Fingers must not get caught under the left foot of a dancing toy, where a level carriage with four 8 mm rollers shows through a window in a sole that tilts about the ankle from 2 degrees one way to 14.4 the other. This front half of the carriage closes on two pegs of the rear half, 5 mm at the ankle's axis and 4.1 mm 7.5 outboard, whose tips end 11.8 and 8.8 mm short of this half's wall and on which the leg and its link turn from 13 mm behind that wall, and carries the front ends of two 2 mm axles, 2.4 mm thick between their rollers, 16 below the axis, at 2.25 inboard and 9.75 outboard, and a 5 mm leaf tab 11.9 below and 3.75 outboard. The halves' walls are 48 mm apart, the window's edges lie 11.8 inboard and 19.8 outboard, 14.8 to 16 below the axis, the floor is 20 below, no gap in the window may reach 5 mm, this half carries 36 N, and 100,000 are needed a year.

A flat skirt would leave a gap that changes as the sole tilts. Guards curved about the ankle's axis keep it small. The window's edges sweep at √(11.8² + 14.8²) = 18.9 mm and √(19.8² + 14.8²) = 24.7 mm, so the guards have radii of 18.4 and 24, with 0.5 and 0.7 mm to spare. Near the ends of the tilt the edges run past the guards, and the gaps open to 2.4 and 2.7 mm at most.

Both guards grow from this half's cheek and run the full 48 mm to the other, with half a degree of draft. A joint midway would have left one more gap. Between the front and rear rollers there are only the bare axles, 9.6 mm apart, so a keel 3 mm wide runs between them and leaves less than 4 mm on either side. All of them stay at least 2 mm off the floor.

Their far ends need backing, which the rear half as drawn doesn't give. With nothing behind them, half a newton there lifts the keel by 3.5 mm, clear of the axles, and the guards are hardly stiffer, so a finger can open a gap past 5 mm. The rear half's designer is therefore asked for a ledge 3 mm long and 1.2 mm thick on the ankle's side of each of the three ends, 0.2 mm off it and chamfered at its tip, so that the ends slide under as the halves close. The rear wall otherwise stops 7 mm inboard of the axis, just short of the inner guard's end, so above that end it is also asked to reach out to 8.5 mm, which still clears the heel of the tilted sole by 0.4 mm. The same push then moves the ends by less than 0.5 mm. This half relies on those ledges and isn't to be fitted to a rear half without them.

The cheek is 2.2 mm thick, with 2.2 mm axle holes and a loose slot for the leaf. A well takes the tip of the 5 mm peg and the head of the screw that holds the halves together, and a plain socket steadies the second peg. ABS suits the long thin ribs and the screw.

The part in FreeCAD (millimetres):

```python
"""Truck front: the front half of the left foot's carriage.

The ankle's axis runs fore and aft at x = -3.75, z = 20; +x is outboard, -y is forward and the floor is at z = 0.
"""

import FreeCAD as App
import Part
from FreeCAD import Vector
from math import cos, hypot, radians, sin, sqrt, tan

RIB = 1.2
PIN_DRAFT = 0.6
TUBE_DRAFT = 1.3
PLAY = 0.2
CLEAR_D = 2.5
HEAD_ROOM_D = 5.0
BOSS_D, WELL_D, WELL_FLOOR, SPIGOT = 5.0, 7.4, 1.5, 1.0
SEAT = SPIGOT + WELL_FLOOR  # from a joint to the head of its screw
LEG_Y = -4
LEG_DEPTH = 10
ANKLE_Z, LINK_SPACING = 20, 7.5
LINK_PEG_D = 4.2
ROLLER_D = 8
ROLLER_SPACING = 12
AXLE_BORE = 2.2
AXLE_BOSS = 0.3
TRUCK_Y, CHEEK_T, TRUCK_FOOT_Z = (-22, 26), 2.2, 2  # walls far enough apart for the toy to stand on a slope of 10 degrees, with batteries or without
INNER_GUARD, OUTER_GUARD, GUARD_T = (18.4, -35, -21.5), (24, 41.5, 62), 1.8  # radius about the ankle and degrees from straight down
LEAF_T = 0.2
LEAF_TAB = (5, 2.2)
SHAFT_D = 2
KEEPER_Y = LEG_Y - LEG_DEPTH / 2 - PLAY
PIN_LEAN = tan(radians(PIN_DRAFT))


def facing(y, places):
    """Points at y for places (x, z)."""
    return [Vector(x, y, z) for x, z in places]


def pairs(*spots):
    return [(side * x, z) for x, z in spots for side in (1, -1)]


def swung(x, z, angle):
    """A place (x, z) turned about the origin, as the left leg turns when it swings out."""
    return x * cos(radians(angle)) - z * sin(radians(angle)), x * sin(radians(angle)) + z * cos(radians(angle))


def rectangle(x, z, wide, high, y):
    """A closed wire at y, centred on (x, z)."""
    corners = [(x + i * wide / 2, z + j * high / 2) for i, j in ((-1, -1), (1, -1), (1, 1), (-1, 1), (-1, -1))]
    return Part.makePolygon(facing(y, corners))


def post(spot, d, tip, root, draft=PIN_DRAFT):
    """A drafted post or core pin along Y: d across at its tip, wider toward its root."""
    length = abs(root - tip)
    return Part.makeCone(d / 2, d / 2 + length * tan(radians(draft)), length, Vector(spot[0], tip, spot[1]), Vector(0, root - tip, 0))


def lead_in(spot, d, mouth, bottom, size):
    """The chamfer at the mouth of a bore that runs from there toward `bottom`."""
    return Part.makeCone(d / 2 + size, d / 2 - 0.1, size + 0.1, Vector(spot[0], mouth, spot[1]), Vector(0, bottom - mouth, 0))


def tube(spot, d, tip, root):
    """The outside or the bore of a screw well or ring, which takes more draft."""
    return post(spot, d, tip, root, TUBE_DRAFT)


def pin(spot, d, start, end):
    """A plain round peg or hole along Y."""
    return Part.makeCylinder(d / 2, abs(end - start), Vector(spot[0], start, spot[1]), Vector(0, end - start, 0))


def blade(spot, wide, high, tip, root):
    """A drafted rib or slot along Y: wide (x) by high (z) at its tip, larger toward its root."""
    grow = 2 * abs(root - tip) * PIN_LEAN
    ends = [rectangle(spot[0], spot[1], wide + more, high + more, y) for y, more in ((tip, 0), (root, grow))]
    return Part.makeLoft(ends, True, True)


def screw_well(spot, joint, root):
    """The hollows of a screw well: a seat for the other half's post, the screw's hole, and room for its head."""
    way = 1 if root > joint else -1
    seat = pin(spot, BOSS_D + PLAY, joint - way, joint + way * SPIGOT)
    return seat.multiFuse([
        lead_in(spot, BOSS_D + PLAY, joint, root, 0.3),
        pin(spot, CLEAR_D, joint, joint + way * SEAT),
        tube(spot, HEAD_ROOM_D, joint + way * SEAT, root),
    ])


def about_ankle(radius, angle):
    """(x, z) in the left truck of a place round the ankle."""
    x, z = swung(0, -radius, angle)
    return x - LINK_SPACING / 2, z + ANKLE_Z


def truck_guards():
    """Two arcs about the ankle, which the edges of the sole's window sweep past, and a keel: no gap under the foot opens to 5 mm.

    Each is a list of corners and a list of the radii of the sides that start there: 0 for a straight side, negative for a hollow one.
    """
    beside = (ROLLER_SPACING + ROLLER_D) / 2 + 0.5
    ends = lambda radius, start, end: [about_ankle(radius, angle) for angle in (start, end)]
    inner, outer, back = ends(*INNER_GUARD), ends(*OUTER_GUARD), ends(OUTER_GUARD[0] - GUARD_T, *OUTER_GUARD[1:])
    keel = (ROLLER_SPACING - ROLLER_D - 1) / 2
    return [
        (
            [*inner, (inner[1][0], inner[0][1] + 1.3), (inner[0][0] + 1.2, inner[0][1] + 1.3)],
            [INNER_GUARD[0], 0, 0, 0],
        ),
        (
            [*outer, back[1], back[0], (beside, back[0][1] - 0.5), (beside, outer[0][1])],
            [OUTER_GUARD[0], 0, GUARD_T - OUTER_GUARD[0], 0, 0, 0],
        ),
        (
            [(-keel, TRUCK_FOOT_Z), (keel, TRUCK_FOOT_Z), (keel, TRUCK_FOOT_Z + 2.4), (-keel, TRUCK_FOOT_Z + 2.4)],
            [0, 0, 0, 0],
        ),
    ]


def guard_section(places, radii, inset, y):
    """The closed wire at y of a guard whose sides all move inward by inset."""
    ankle_x, ankle_z = about_ankle(0, 0)
    lines = []  # a * x + b * z = c, with (a, b) pointing inward
    for (x0, z0), (x1, z1) in zip(places, places[1:] + places[:1]):
        length = hypot(x1 - x0, z1 - z0)
        a, b = (z0 - z1) / length, (x1 - x0) / length
        lines.append((a, b, a * x0 + b * z0 + inset))

    corners = []
    for i, (x, z) in enumerate(places):
        radius = radii[i - 1] or radii[i]
        if radius:
            # a straight side meets an arc
            a, b, c = lines[i] if radii[i - 1] else lines[i - 1]
            away = c - a * ankle_x - b * ankle_z
            half = sqrt((radius - inset) ** 2 - away ** 2)
            meets = [(ankle_x + a * away + side * b * half, ankle_z + b * away - side * a * half) for side in (1, -1)]
            corners.append(min(meets, key=lambda p: hypot(p[0] - x, p[1] - z)))
        else:
            (a, b, c), (d, e, f) = lines[i - 1], lines[i]
            corners.append(((c * e - b * f) / (a * e - b * d), (a * f - c * d) / (a * e - b * d)))

    edges = []
    for start, end, radius in zip(corners, corners[1:] + corners[:1], radii):
        if radius:
            x, z = (start[0] + end[0]) / 2 - ankle_x, (start[1] + end[1]) / 2 - ankle_z
            scale = abs(radius - inset) / hypot(x, z)
            middle = (ankle_x + x * scale, ankle_z + z * scale)
            edges.append(Part.Arc(*facing(y, [start, middle, end])).toShape())
        else:
            edges.append(Part.makeLine(*facing(y, [start, end])))
    return Part.Wire(edges)


def tapered(places, radii, start, end, taper):
    """A guard from start to end along Y, narrowing by taper degrees on every side."""
    inset = abs(end - start) * tan(radians(taper))
    return Part.makeLoft([guard_section(places, radii, 0, start), guard_section(places, radii, inset, end)], True, True)


def truck_cheek(way, web_tip, flanks):
    """A cheek (way: -1 front, 1 rear) with the axles' bearings, the brake leaf's slot and a web under each ankle post; flanks: its corners, from the inner side round to the outer."""
    y, outside, shoulder = TRUCK_Y[way > 0], TRUCK_Y[way > 0] + way * CHEEK_T, LINK_SPACING / 2 + WELL_D / 2 + 0.6
    top = ANKLE_Z + 4.4
    outline = facing(y, [(-shoulder, top), *flanks, (shoulder, top), (-shoulder, top)])
    cheek = Part.Face(Part.makePolygon(outline)).extrude(Vector(0, way * CHEEK_T, 0))
    corners = [
        e for e in cheek.Edges
        if abs(e.CenterOfMass.z - top) < 0.01 and abs(e.CenterOfMass.y - (y + outside) / 2) < 0.01
    ]
    cheek = cheek.makeFillet(3.4, corners)
    slot = Part.Face(rectangle(0, ROLLER_D + LEAF_T / 2, LEAF_TAB[0] + 2 * PLAY, 1.6, y - way))
    cheek = cheek.cut(slot.extrude(Vector(0, way * (CHEEK_T + 2), 0)))
    for spot in pairs((ROLLER_SPACING / 2, (ROLLER_D + SHAFT_D - AXLE_BORE) / 2)):
        cheek = cheek.fuse(pin(spot, AXLE_BORE + 1.5, y, y - way * AXLE_BOSS))
        cheek = cheek.cut(pin(spot, AXLE_BORE, y - way * AXLE_BOSS, outside))
        cheek = cheek.cut(lead_in(spot, AXLE_BORE, y - way * AXLE_BOSS, outside, 0.3))
    webs = [blade(spot, RIB, 6.4, web_tip, y) for spot in pairs((LINK_SPACING / 2, ANKLE_Z - 5))]
    return cheek.multiFuse(webs).removeSplitter()


def make_truck_front():
    """The front cheek, with the guards, which reach across to the rear half's cheek and need ledges over their ends there."""
    outside = TRUCK_Y[0] - CHEEK_T
    inner = [about_ankle(INNER_GUARD[0] + 0.15, angle) for angle in (INNER_GUARD[1] - 0.6, sum(INNER_GUARD[1:]) / 2, INNER_GUARD[2])]
    outer = [about_ankle(OUTER_GUARD[0] + 0.25, angle) for angle in (OUTER_GUARD[1], sum(OUTER_GUARD[1:]) / 2, OUTER_GUARD[2] + 0.4)]
    foot = TRUCK_FOOT_Z - 0.15
    flanks = [(inner[2][0], ROLLER_D + 1), (inner[0][0] + 1.1, inner[0][1] + 1.6), *inner, (inner[2][0] + 1, foot), (outer[0][0], foot), *outer[1:], (outer[2][0] - 3, outer[2][1] + 1.7)]
    peg, well = (LINK_SPACING / 2, ANKLE_Z), (-LINK_SPACING / 2, ANKLE_Z)
    truck = truck_cheek(-1, KEEPER_Y - 2, flanks)
    guards = [tapered(places, radii, TRUCK_Y[0], TRUCK_Y[1] - 0.05, 0.5) for places, radii in truck_guards()]
    truck = truck.multiFuse(guards)
    truck = truck.fuse(blade((0, ANKLE_Z), LINK_SPACING, 4.6, KEEPER_Y - PLAY, TRUCK_Y[0]))
    truck = truck.fuse(post(peg, LINK_PEG_D + 2.5, KEEPER_Y, TRUCK_Y[0]))
    truck = truck.cut(post(peg, LINK_PEG_D + 0.1, KEEPER_Y, outside))
    truck = truck.fuse(tube(well, WELL_D, KEEPER_Y, TRUCK_Y[0]))
    truck = truck.cut(screw_well(well, KEEPER_Y, outside))
    return truck.removeSplitter()


result = make_truck_front()
Part.show(result)
```
